We need the rib that closes the inner end of a drone's wing panel. There are two in each aircraft, 48 a year.

Measure from the trailing edge on the inside of the lower skin, x forward and z up. The room inside the skins is 350 mm long, flat below and 54 mm deep at most; both skins are bonded to the rib's edge. These pass through it:

- the wing joiner's sleeve, 28.6 mm in diameter, at x 251.9, z 25
- a locking tongue, 20 × 6.35 mm, at x 150, z 22
- a cable plug, 13.8 mm in diameter, at x 186, z 18

All three are bonded in. The spar butts against the rib's outboard face. Foam is poured into the closed wing from this end and needs a way in and a way out for air.

At launch the fuselage drags back on each wing root with up to 920 N.

Everything that enters the wing is located by this rib, so its holes must be true to each other. One laser cut in plywood does that without a drilling jig, and plywood bonds well to skins, sleeve and foam.

It is 6 mm thick. If the sleeve hole took the whole 920 N, the pressure would be 920 / (28.6 × 6) = 5.4 MPa, which plywood bears. Below that hole 10.5 mm of wood remains.

Holes and outline leave 0.1 mm a side for glue: 28.8 mm for the sleeve, 20.2 × 6.55 mm for the tongue. The plug's hole is 14 mm.

Two 12 mm holes, at x 118 and x 282, serve the foam: one to pour, one to vent. They lie fore and aft of the spar's line, so both sides can be reached.

The rib stops 16 mm short of the trailing edge, where the wing is only about 5 mm deep and a wooden tip would break off.

CAD program (CadQuery, mm):

```python
"""Root rib."""

import math
import cadquery as cq

BOND = 0.1
PLY_THIN = 3
PLY_THICK = 6
ROOT_Y, TIP_Y = 100, 1530
ROOT_CHORD, TIP_CHORD, TIP_SWEEP = 350, 230, 70
INCIDENCE = 4
FLOOR = 20  # inside of the flat lower skin
FLAT = math.tan(math.radians(INCIDENCE))
UPPER = [(0, 0), (0.24, 0.06), (0.45, 0.106), (0.65, 0.106), (0.86, 0.106), (1, 0.045), (1, 0)]
LOWER = [(0, 0), (0.26, 0.26 * FLAT), (0.52, 0.52 * FLAT), (0.78, 0.78 * FLAT), (0.9, 0.9 * FLAT), (1, 0.04), (1, 0)]
PANEL_GAP = 0.4
POUR_HOLES = [(118, 31), (282, 41)]
POUR_D = 12
SPAR_X = 236
SPAR_FROM = ROOT_Y + PANEL_GAP + PLY_THICK
SLEEVE_D = 28.575
JOINER_X, JOINER_Z = SPAR_X + PLY_THIN / 2 + BOND + SLEEVE_D / 2, 45
LOCK_X = 150
TONGUE_Z = 42
TONGUE_W = 20
TONGUE_T = 6.35
LOOM_X = 186
LOOM_Z = 38
LOOM_D = 14


def profile(half, chord, offset=0.0):
    """Control points of one side of an aerofoil, moved outward by offset."""
    points = [cq.Vector(a * chord, h * chord) for a, h in half]
    normals = [cq.Vector(a.y - b.y, b.x - a.x).normalized() for a, b in zip(points, points[1:])]
    return [p + (m + n) * (offset / (1 + m.dot(n))) for p, m, n in zip(points, [normals[0], *normals], [*normals, normals[-1]])]


def curves(points):
    return [cq.Edge.makeBezier(points[:4]), cq.Edge.makeBezier(points[3:])]


def foil(upper, lower, chord, inset):
    """The wire round a whole aerofoil, drawn inward; it is to be cut short of its trailing edge."""
    top = profile(upper, chord, -inset)
    under = [cq.Vector(p.x, -p.y) for p in profile(lower, chord, -inset)]
    top[0] = under[0] = cq.Vector(7 * inset, 0)
    return cq.Wire.assembleEdges([*curves(top), *curves(under[::-1])])


def trailing(y):
    return TIP_SWEEP * (y - ROOT_Y) / (TIP_Y - ROOT_Y)


def chord_at(y):
    return ROOT_CHORD + (TIP_CHORD - ROOT_CHORD) * (y - ROOT_Y) / (TIP_Y - ROOT_Y)


def rib_outline(y):
    """Draws the inside of the wing at a rib's outer face."""
    place = cq.Location((trailing(y), FLOOR, 0), (0, 0, INCIDENCE))
    return (
        cq.Sketch()
        .face(foil(UPPER, LOWER, chord_at(y), BOND).moved(place))
        .push([(trailing(y) + 16 - 200, FLOOR)])
        .rect(400, 200, mode="s")
        .reset()
    )


def make_root_rib():
    sketch = (
        rib_outline(SPAR_FROM)
        .push([(JOINER_X, JOINER_Z)])
        .circle(SLEEVE_D / 2 + BOND, mode="s")
        .reset()
        .push([(LOOM_X, LOOM_Z)])
        .circle(LOOM_D / 2, mode="s")
        .reset()
        .push(POUR_HOLES)
        .circle(POUR_D / 2, mode="s")
        .reset()
        .push([(LOCK_X, TONGUE_Z)])
        .rect(TONGUE_W + 2 * BOND, TONGUE_T + 2 * BOND, mode="s")
        .reset()
        .clean()
    )
    return cq.Workplane("XY").placeSketch(sketch).extrude(PLY_THICK / 2, both=True)


result = make_root_rib()
```
